Turning body of a 50 kg robot: it carries two motors and the lower arm. Origin: turn axis at the reducer's output face; x forward, y left, z up (mm).
- Turn reducer: Ø290 spigot, fifteen M12 on Ø266. Gear Ø156 above it, to z 27.
- Cable tube Ø60 on the turn axis, pressed in from z 33 to 39; the gear runs on it.
- Cable brackets on the disc: M12 on Ø414, at 105°, 165°, 195° and 210°.
- Turn motor, upright at (−45, 85): seat face z 187, spigot Ø110, M12 on Ø200. Pinion bearing Ø90, z 53 to 73.
- Shoulder axis: x 145, z 281. Reducer on the right: face y −74, pilot Ø280, sixteen M12 on Ø310. Motor on the left: face y 30, spigot Ø114.3, M12 on Ø200.
- Arm buffers, feet 42 × 80: (−42, −183, 107), facing up, 16° forward; (135, −154, 51), facing forward.
- Stop latch on the base, radius 226 to 286, top z −13, leaning 17°; it stops the head at ±181° with about 112 kN. Base roof z −46.
- Shoulder peak 7,690 N m. The 550 kg robot is lifted by this part.

Two motors, two reducers and three stops meet here in different planes, so a casting beats a weldment. Ductile iron gives stiffness, and takes the latch's blow without cracking as grey iron might.

- A Ø474 disc, 30 mm thick, covers the turn reducer. A Ø356 cheek, 76 mm thick, rises from it with the shoulder reducer on one face and the motor on the other.
- The turn motor stands on a ribbed tower. A raised deck ties the tower to one of four lifting pads.
- The stop dog is cast on the disc's front. It reaches down to z −42, 4 mm above the base's roof, and its flanks lean as the latch does.
- Two cast blocks carry the arm's buffers.

It is cast disc upward in a core package and machined from four sides. Shoulder motor and reducer seats are bored in one holding, as are the turn motor's seat and the pinion's bearing, so that both pinions run true.

Two details matter when it is fitted and set:

- On the disc's raw cast top the heads of the fifteen M12 screws would seat unevenly and lose preload. Each has a spot face Ø20, down to z 24, 2 mm under the cast top so that it cleans up all round, cut with a back-facing tool through its hole. The screws, 45 mm long, reach 21 mm into the reducer.
- The tab that bears the zero mark stands at 180°, as the base's mark does, so the two line up when the turn axis is at zero. At 172° they would be 8° apart.

The part in CadQuery (millimetres):

```python
"""Turning head. Here z 0 is the base's mounting face, 259 below the brief's origin. S is the turn axis, L the shoulder."""

import math
import cadquery as cq


def polar(r, angle):
    return (r * math.cos(math.radians(angle)), r * math.sin(math.radians(angle)))


def ring(pcd, count, start=0.0):
    return [polar(pcd / 2, start + 360 * k / count) for k in range(count)]


def both_sides(half):
    """An outline that is symmetric about its first axis."""
    return [*half, *((u, -v) for u, v in reversed(half) if v)]


def facing(way, x=0.0, y=0.0, z=0.0):
    """The plane through a point that looks along y or z. Its own x is the link's x."""
    sign = 1 if way[0] == "+" else -1
    return cq.Plane((x, y, z), (1, 0, 0), (0, sign, 0) if way[1] == "y" else (0, 0, sign))


XY, XZ, YZ = (cq.Plane.named(name) for name in ("XY", "XZ", "YZ"))
PITCH = {3: 0.5, 4: 0.7, 5: 0.8, 6: 1, 8: 1.25, 10: 1.5, 12: 1.75, 20: 2.5}
CLEARANCE = {3: 3.4, 4: 4.5, 5: 5.5, 6: 6.6, 8: 9, 10: 11, 12: 13.5, 20: 22}
LEAD_IN = 0.5
DRAFT = 1.5
TIGHT = 0.04

SHOULDER_X, SHOULDER_Z = 145, 540
OVERTRAVEL = 1
S_MOTOR_SQUARE, S_MOTOR_PCD = 180, 200
L_MOTOR_SQUARE, L_MOTOR_SPIGOT, L_MOTOR_PCD = 180, 114.3, 200
S_REDUCER_CARRIER, S_REDUCER_FACE = 290, 259
L_REDUCER_FLANGE, L_REDUCER_PILOT = 336, 280
S_CARRIER_BOLTS = [polar(133, a) for a in (*range(22, 62, 13), *range(186, 307, 12))]
L_CASE_BOLTS = ring(310, 16, 11.25)
O_RING_WIDE = 3.9
O_RING_DEEP = 2.4

LATCH_Z = 95
LATCH_SWING = 17
LATCH_WIDE = 40
DISC_R, DISC_Z = 237, (255, 285)
HUMP_R, HUMP_TOP = (115, 98), 305
PAD_X, PAD_Y, PAD_WIDE, PAD_Z, PAD_HOLES_Z = 100, 227, 30, (258, 334), (278, 318)
TAB_ANGLE, TAB, TAB_T = 180, [(225, 70), (256, 32)], 12  # the base's zero mark stands at the same angle
STOP_HOLES = [polar(207, a) for a in (*range(75, 106, 15), *range(135, 226, 15))]
DOG = [(205, DISC_Z[0]), (238, 217), (276, 217), (276, 258), (236, DISC_Z[1] - 6), (205, DISC_Z[1] - 6)]  # the dog of the S stop, cast on the front of the disc
L_SEATS = [cq.Location((-42, -183, 366.25), (0, 1, 0), 16),
           cq.Location((135, -154, 310), (0, 0, 1), -DRAFT) * cq.Location((0, 0, 0), (0, 1, 0), 90)]
L_BLOCKS = [((-26, 26, -42, 42), 96), ((-24, 28, -42, 42), 42)]  # the face of each, and how far it reaches behind
FORK_X, FORK_Y, FORK_T = (SHOULDER_X + 24, SHOULDER_X + 56), (-26, -62), 20
S_MODULE, S_PINION, S_WHEEL = 2, 20, 76
TOWER_XY = polar(S_MODULE * (S_PINION + S_WHEEL) / 2, 118)
TOWER_R, TOWER_BLOCK_Z, TOWER_TOP, TOWER_RIB = 66, 422, 446, 14
TOWER_BOSSES, TOWER_BOSS_Y = [(32, 385), (24, 346)], 80  # diameter and height of the grease ports' bosses
DECK, DECK_TOP = (-2, PAD_X + 8, 142, 182, 6), 328  # it ties the tower to the front lifting pad
S_BEARING, S_BEARING_TOP = (50, 90, 20), 334  # a 6210, a size that the boring head can seat
S_BEARING_Z, FLOAT = 312, 1  # it stands next to the pinion's teeth; the motor locates the input gear, so the outer ring floats
GEAR_ROOM_D, GEAR_ROOM_TOP, TUBE_TOP = 172, 292, 298
CHEEK_R, CHEEK_Y = 178, (-14, -90)
CHEEK_WEB = [(48, 280), (222, 280), (236, 330), (300, 460), (20, 440), (48, 370)]
CHEEK_WALL = 22
SHROUD = [(196, 280), (216, 280), (222, 322), (290, 430), (304, 480), (286, 480), (272, 436), (202, 326)]
SHROUD_Y = 78
L_MOTOR_Y, L_ROOM_Y, L_CASE_Y = 30, -28, -74
TOWER_FACE = facing("+z", *TOWER_XY, TOWER_TOP)
L_MOTOR_FACE = facing("+y", SHOULDER_X, L_MOTOR_Y, SHOULDER_Z)
L_CASE_FACE = facing("-y", SHOULDER_X, L_CASE_Y, SHOULDER_Z)
L_RECESS = L_CASE_Y - CHEEK_Y[1]


def outline(points, r=0.0):
    """A flat face through corner points, with its corners rounded."""
    if sum(a[0] * b[1] - b[0] * a[1] for a, b in zip(points, [*points[1:], points[0]])) < 0:
        points = points[::-1]
    sketch = cq.Sketch().polygon([*points, points[0]])
    return sketch.vertices().fillet(r) if r else sketch


def oblong(x0, x1, y0, y1, r=0.0):
    return outline([(x0, y0), (x1, y0), (x1, y1), (x0, y1)], r)


def disc(d, at=(0, 0)):
    return cq.Sketch().push([at]).circle(d / 2)


def clipped_square(size, corner):
    a, b = size / 2, size / 2 - corner
    return outline([(a, b), (b, a), (-b, a), (-a, b), (-a, -b), (-b, -a), (b, -a), (a, -b)], 4)


def seat_outline(square):
    return clipped_square(square + 2, round(0.095 * square))


def prism(sketch, z0, z1, plane=XY, taper=0.0, edge=0.0):
    """Extrudes a face from z0 to z1 over a plane; edge rounds the far rim."""
    block = cq.Workplane(plane).workplane(offset=z0).placeSketch(sketch).extrude(z1 - z0, taper=taper)
    if edge:
        far = cq.selectors.DirectionMinMaxSelector(plane.zDir * (z1 - z0))
        block = block.faces(far).edges().fillet(edge)
    return block


def side_prism(sketch, y0, y1, **how):
    """The same for a face drawn in x and z, from y0 to y1."""
    return prism(sketch, -y0, -y1, XZ, **how)


def spun(points, plane=XY):
    """Revolves (radius, height) points about a plane's normal."""
    half = cq.Plane(plane.origin, plane.xDir, plane.yDir * -1)
    return cq.Workplane(half).placeSketch(outline(points)).revolve(360, (0, 0, 0), (0, 1, 0))


def blend(piece, feature, r, above=-math.inf, below=math.inf):
    """Adds a feature and rounds the corners where it meets the piece, between two heights."""
    old = cq.Compound.makeCompound([*piece.edges().vals(), *feature.edges().vals()])

    def is_seam(edge):
        if not above < edge.positionAt(0.5).z < below:
            return False
        spots = [cq.Vertex.makeVertex(*edge.positionAt(t).toTuple()) for t in (0.3, 0.6)]
        return any(spot.distance(old) > 1e-3 for spot in spots)

    return piece.union(feature).edges().filter(is_seam).fillet(r)


def to_axis(points):
    return [(0, points[0][1]), *points, (0, points[-1][1])]


def seat(plane, steps, fit=None):
    """The stepped bore of (diameter, depth) steps below a plane, with a chamfer at the mouth of the fit."""
    points, top = [], 0
    for d, depth in steps:
        points += [(d / 2 + LEAD_IN, -top), (d / 2, -top - LEAD_IN)] if d == fit else [(d / 2, -top)]
        points.append((d / 2, -depth))
        top = depth
    return spun(to_axis(points), plane)


def drilled(piece, plane, points, d, depth):
    return piece.copyWorkplane(cq.Workplane(plane)).pushPoints(points).hole(d, depth)


def tapped(piece, plane, points, d, thread):
    """Threads are plain, at their major diameter."""
    holes = piece.copyWorkplane(cq.Workplane(plane)).pushPoints(points)
    return holes.cboreHole(d - PITCH[d], d, thread, thread + 2 * PITCH[d])


def grease_port(piece, plane, depth):
    """A plugged M10x1 port for grease. The shoulder gears' room has one here and one in the lower arm."""
    return piece.copyWorkplane(cq.Workplane(plane)).pushPoints([(0, 0)]).cboreHole(10 - 1, 10, 12, depth)


def on_latch(along, across):
    """(y, z) of a point of the latch as it lies toward +y."""
    (up, out), (side, down) = polar(along, LATCH_SWING), polar(across, LATCH_SWING)
    return out + side, LATCH_Z + up - down


def left_and_right(half):
    """An outline that is symmetric about its second axis."""
    return [*half, *((-u, v) for u, v in reversed(half))]


def turn_dog():
    """Its flanks lean as the lying latch does, and meet it behind the ends of the range."""
    spare = DOG[2][0] * math.radians(OVERTRAVEL)
    flank = [(y - spare, z) for y, z in (on_latch(along, -LATCH_WIDE / 2) for along in (110, 200))]
    return side_prism(outline(DOG, 3), -50, 50).intersect(prism(outline(left_and_right(flank)), 0, 300, YZ))


def motor_tower():
    """The ribbed column under the S motor, about its own axis."""
    foot, top, reach = DISC_Z[1] - 2, TOWER_BLOCK_Z + 4, S_MOTOR_SQUARE / 2 - 4
    tower = spun(to_axis([(TOWER_R + 12, foot), (TOWER_R + 7, HUMP_TOP + 1), (TOWER_R, HUMP_TOP + 22), (TOWER_R, top)]))
    for d, z in TOWER_BOSSES:
        tower = blend(tower, prism(disc(d), -30, 0, facing("+y", 0, TOWER_BOSS_Y, z), edge=3), 3)
    for rib in ((-reach, 0, 0, TOWER_RIB), (-50, -50 + TOWER_RIB, 0, reach), (50 - TOWER_RIB, 50, 0, reach)):
        tower = blend(tower, prism(oblong(*rib, 5), foot, top), 4, foot + 0.1, top - 1)
    return tower.union(prism(seat_outline(S_MOTOR_SQUARE), TOWER_TOP, TOWER_BLOCK_Z, edge=3))


def head_body():
    axis = (SHOULDER_X, SHOULDER_Z)
    disc_top_r = DISC_R - (DISC_Z[1] - DISC_Z[0]) * math.tan(math.radians(DRAFT))
    head = spun(to_axis([(DISC_R, DISC_Z[0]), (disc_top_r, DISC_Z[1])])).faces(">Z").edges().fillet(5)
    head = head.union(spun(to_axis([(HUMP_R[0], DISC_Z[1]), (HUMP_R[1], HUMP_TOP)])).faces(">Z").edges().fillet(15))

    tab_plane = cq.Plane((0, 0, 0), (*polar(1, TAB_ANGLE), 0), (0, 0, 1))
    tab = prism(outline(both_sides([(200, 70), *TAB]), 6), DISC_Z[0], DISC_Z[0] + TAB_T, tab_plane, taper=DRAFT)
    head = blend(head, tab, 6, DISC_Z[0] + TAB_T - 1)
    head = head.union(prism(oblong(230, 254, -8, 8, 3), DISC_Z[0] + TAB_T, DISC_Z[0] + TAB_T + 5, tab_plane))  # zero mark

    for x in (-PAD_X, PAD_X):
        for side in (1, -1):
            pad = outline([(side * y, z) for y, z in ((PAD_Y, DISC_Z[0]), (PAD_Y, PAD_Z[1]), (186, PAD_Z[1]), (150, DISC_Z[1] - 2), (150, DISC_Z[0]))])
            pad = pad.vertices(cq.selectors.NearestToPointSelector((side * 186, PAD_Z[1], 0))).fillet(20)
            head = blend(head, prism(pad, x - PAD_WIDE / 2, x + PAD_WIDE / 2, YZ), 4, DISC_Z[0] + 1)

    head = head.union(motor_tower().translate((*TOWER_XY, 0)))
    head = head.union(prism(oblong(*DECK), DISC_Z[1] - 2, DECK_TOP, edge=4))
    head = head.union(side_prism(disc(2 * CHEEK_R, axis), CHEEK_Y[1], CHEEK_Y[0], edge=5))
    head = head.union(side_prism(outline(CHEEK_WEB, 12), CHEEK_Y[1] + 2, CHEEK_Y[0] - 6))
    head = head.union(side_prism(outline(SHROUD, 6), CHEEK_Y[0] - 10, SHROUD_Y, edge=4))
    head = head.union(prism(seat_outline(L_MOTOR_SQUARE), 0, CHEEK_Y[0] - L_MOTOR_Y, L_MOTOR_FACE))
    top = SHOULDER_Z + CHEEK_R
    rib = side_prism(oblong(SHOULDER_X - 9, SHOULDER_X + 9, SHOULDER_Z + 80, top - 3, 4), CHEEK_Y[0] - 8, CHEEK_Y[0] + 16, edge=3)
    head = blend(head, rib, 5)
    head = head.union(turn_dog())
    for place, (face, deep) in zip(L_SEATS, L_BLOCKS):
        head = head.union(prism(oblong(*face, 4), 0, -deep, cq.Plane(place)))
    for y in FORK_Y:  # zero-mark fork
        head = head.union(side_prism(oblong(*FORK_X, top - 18, top + 34, 4), y, y - FORK_T))
    return head


def head_room():
    room = prism(disc(GEAR_ROOM_D), DISC_Z[0] - 1, GEAR_ROOM_TOP, edge=4)
    room = room.union(spun(to_axis([(28, DISC_Z[0] - 1), (28, 298), (42, 304), (42, S_BEARING_TOP), (50, S_BEARING_TOP), (50, TOWER_TOP + 1)]), facing("+z", *TOWER_XY)))
    room = room.union(spun(to_axis([(52, 1), (52, L_ROOM_Y - L_MOTOR_Y), (134, L_ROOM_Y - L_MOTOR_Y), (134, CHEEK_Y[1] - L_MOTOR_Y - 1)]), L_MOTOR_FACE))
    return room.union(side_prism(outline([(68, 310), (208, 310), (222, 356), (68, 356)], 10), CHEEK_Y[1], CHEEK_Y[0] - 6 - CHEEK_WALL))


piece = head_body().cut(head_room())

# carrier seat
piece = piece.cut(seat(facing("-z", z=DISC_Z[0]), [(S_REDUCER_CARRIER, S_REDUCER_FACE - DISC_Z[0])], S_REDUCER_CARRIER))
# cable tube seat
tube_d = 60 - 2 * TIGHT
piece = piece.cut(seat(facing("-z", z=GEAR_ROOM_TOP), [(tube_d, TUBE_TOP - GEAR_ROOM_TOP), (54, HUMP_TOP - GEAR_ROOM_TOP + 16)], tube_d))
# S motor seat
piece = piece.cut(seat(TOWER_FACE, [(110, 17)], 110))
# input bearing seat
piece = piece.cut(seat(facing("+z", *TOWER_XY, S_BEARING_TOP), [(S_BEARING[1], S_BEARING_TOP - S_BEARING_Z + FLOAT)], S_BEARING[1]))
# S motor screws
piece = tapped(piece, TOWER_FACE, ring(S_MOTOR_PCD, 4, 45), 12, 30)
# spot faces, cut from below, through the screws' holes
piece = drilled(piece, facing("+z", z=DISC_Z[1]), S_CARRIER_BOLTS, 20, 2)
# carrier screws
piece = drilled(piece, facing("+z", z=DISC_Z[1] + 1), S_CARRIER_BOLTS, CLEARANCE[12], DISC_Z[1] - S_REDUCER_FACE + 1)
# reducer seat, with the O-ring's recess at its mouth
piece = piece.cut(seat(facing("-y", SHOULDER_X, CHEEK_Y[1], SHOULDER_Z),
                       [(L_REDUCER_FLANGE + 2, L_RECESS), (L_REDUCER_PILOT + 2 * O_RING_WIDE, L_RECESS + O_RING_DEEP), (L_REDUCER_PILOT, L_RECESS + 31)],
                       L_REDUCER_PILOT))
# reducer screws
piece = tapped(piece, L_CASE_FACE, L_CASE_BOLTS, 12, 22)
# L motor seat and its lead-in
piece = piece.cut(seat(facing("-y", SHOULDER_X, L_ROOM_Y, SHOULDER_Z), [(L_MOTOR_SPIGOT, L_MOTOR_Y - L_ROOM_Y + 4)]))
piece = piece.cut(seat(L_MOTOR_FACE, [(L_MOTOR_SPIGOT, 1)], L_MOTOR_SPIGOT))
# L motor screws
piece = tapped(piece, L_MOTOR_FACE, ring(L_MOTOR_PCD, 4, 45), 12, 26)
# lifting pads
for side in (1, -1):
    pad_face = cq.Plane((0, side * PAD_Y, 0), (-side, 0, 0), (0, side, 0))
    piece = tapped(piece, pad_face, [(x, z) for x in (-PAD_X, PAD_X) for z in PAD_HOLES_Z], 12, 20)
# travel stop holes
piece = tapped(piece, facing("+z", z=DISC_Z[1]), STOP_HOLES, 12, 18)
# zero-mark holes
piece = drilled(piece, facing("+z", z=DISC_Z[0] + TAB_T), [polar(246, TAB_ANGLE - 5)], 8, TAB_T)
piece = drilled(piece, facing("+y", sum(FORK_X) / 2, FORK_Y[0], SHOULDER_Z + CHEEK_R + 18), [(0, 0)], 8, FORK_Y[0] - FORK_Y[1] + FORK_T)
# switch holes
piece = tapped(piece, facing("+y", SHOULDER_X, CHEEK_Y[0], SHOULDER_Z), [polar(160, a) for a in (-45, -112.5, -135)], 10, 14)
# grease ports
for _, z in TOWER_BOSSES:
    piece = grease_port(piece, facing("+y", TOWER_XY[0], TOWER_XY[1] + TOWER_BOSS_Y, z), 36)
piece = grease_port(piece, facing("+z", -10, -68, HUMP_TOP), 15)
piece = grease_port(piece, facing("+y", SHOULDER_X + 52, CHEEK_Y[0], SHOULDER_Z + 112), 18)

result = piece
```
